Wheel shaft for a toy robot's gearbox, 40,000 a year. All z from the gearbox's inner face.

It turns in two 4.2 mm plastic bores, z 0 to 3.45 and z 12.15 to 14.4. Between them an output gear with a 3.98 mm bore occupies z 4.8 to 12. It is pressed on from the outer end, over a knurl rolled in a later step that isn't part of this shape. Gear and shaft together must take end thrust both ways.

The wheel pushes on by hand. It has a 2.86 mm square socket from z 20.8 to 25.2, and sprung jaws whose barbs close to 3.4 mm at z 15.6 to 15.7 and ramp out to full bore at z 16.2.

Held wheel: 0.206 N m. Leaning hand: 33 N across the shaft at z 21.9. Fitting and pulling the wheel: about 27 and 34 N. Classroom air and greasy fingers.

Turning this from bar would mean cutting away most of a 6 mm rod just to leave a collar. Cold heading forms the collar and the square from 4 mm wire in C10C, which suits 40,000 a year. Bare, this steel would rust under greasy fingers, so the shaft is zinc plated, 5 µm thick, after knurling and before the gear goes on. That adds 0.01 mm to its diameter and to the square, for which the 4.2 mm bores and the 2.86 mm socket have room.

The collar is 6 mm across and 1.2 mm thick, ending at z 4.8. The gear is pressed against it. As the wheel goes on, the collar bears on the inner bore's end; as it comes off, the thrust goes through the gear to the outer one.

The outer end is a 2.8 mm square. Its rounded corners lie within the 4 mm shaft, so gear and bores pass over it. A groove, 3.3 mm in diameter and 1.4 mm wide, takes the jaws' barbs.

That groove is the weak section in bending: 33 N × 7.1 mm / 3.5 mm³ = 67 MPa. In torsion the square sees about 206 / 4.6 = 45 MPa. Both are low for this steel. The overall length is 25.2 mm.

The part in FreeCAD (millimetres):

```python
"""Axle. Its collar bears on the case as the wheel is pushed on, and through the output gear on the cover as it is pulled off."""

import math
import FreeCAD as App
import Part
from FreeCAD import Vector

SOCKET_FLOOR = 8.8
JAW_ROOT = 4.4
JAW_TIP = -1.6
JAW_PLAY = 0.03
JAW_BARB, JAW_CREST, JAW_ON_ANGLE, JAW_OFF_ANGLE = 0.3, 0.15, 30, 35  # about 27 N on and 34 N off
TYRE_GAP = 2.4
FAST_W = 1.2
THIRD_W = 2.2
GEAR_GAP = 0.4
END_PLAY = 0.15
FIRST_LAYER = 2
LAYERS = [FIRST_LAYER]
for width in (FAST_W, FAST_W, THIRD_W):
    LAYERS.append(LAYERS[-1] + width + GEAR_GAP)
AXLE_D = 4
AXLE_CHAMFER = 0.3
COLLAR_D = 6
COLLAR_L = 1.2
SQUARE_AF, SQUARE_CORNER, AXLE_GROOVE_D, AXLE_GROOVE_W = 2.8, 0.2, 3.3, 1.4
LEAD_IN = 0.3
OUTPUT_Z = LAYERS[-1]
OUTPUT_HUB_IN = 3
CASE_T = 14

BARB_START = JAW_TIP + (JAW_BARB + LEAD_IN / 2) / math.tan(math.radians(JAW_ON_ANGLE))
BARB_END = BARB_START + JAW_CREST + (JAW_BARB + JAW_PLAY) / math.tan(math.radians(JAW_OFF_ANGLE))
WHEEL_Z, COLLAR_TOP = CASE_T + TYRE_GAP, OUTPUT_Z - OUTPUT_HUB_IN
AXLE_L, SQUARE_START, GROOVE_END = WHEEL_Z + SOCKET_FLOOR, WHEEL_Z + JAW_ROOT - END_PLAY, WHEEL_Z + BARB_END - JAW_PLAY
AXLE_PROFILE = [(0, 0), (AXLE_D / 2 - AXLE_CHAMFER, 0), (AXLE_D / 2, AXLE_CHAMFER), (AXLE_D / 2, COLLAR_TOP - COLLAR_L), (COLLAR_D / 2, COLLAR_TOP - COLLAR_L),
                (COLLAR_D / 2, COLLAR_TOP), (AXLE_D / 2, COLLAR_TOP),
                (AXLE_D / 2, GROOVE_END - AXLE_GROOVE_W), (AXLE_GROOVE_D / 2, GROOVE_END - AXLE_GROOVE_W), (AXLE_GROOVE_D / 2, GROOVE_END), (AXLE_D / 2, GROOVE_END),
                (AXLE_D / 2, SQUARE_START - AXLE_CHAMFER), (SQUARE_AF / math.sqrt(2) - SQUARE_CORNER / 2, SQUARE_START),
                (SQUARE_AF / math.sqrt(2) - SQUARE_CORNER / 2, AXLE_L - 2 * AXLE_CHAMFER), (SQUARE_AF / 2 - AXLE_CHAMFER / 2, AXLE_L), (0, AXLE_L)]

points = [Vector(x, 0, z) for x, z in AXLE_PROFILE]
profile = Part.Face(Part.makePolygon(points + points[:1]))
axle = profile.revolve(Vector(0, 0, 0), Vector(0, 0, 1), 360)

square_l = AXLE_L - SQUARE_START
around = Part.makeCylinder(AXLE_D, square_l, Vector(0, 0, SQUARE_START))
square = Part.makeBox(SQUARE_AF, SQUARE_AF, square_l, Vector(-SQUARE_AF / 2, -SQUARE_AF / 2, SQUARE_START))

result = axle.cut(around.cut(square)).removeSplitter()
Part.show(result)
```
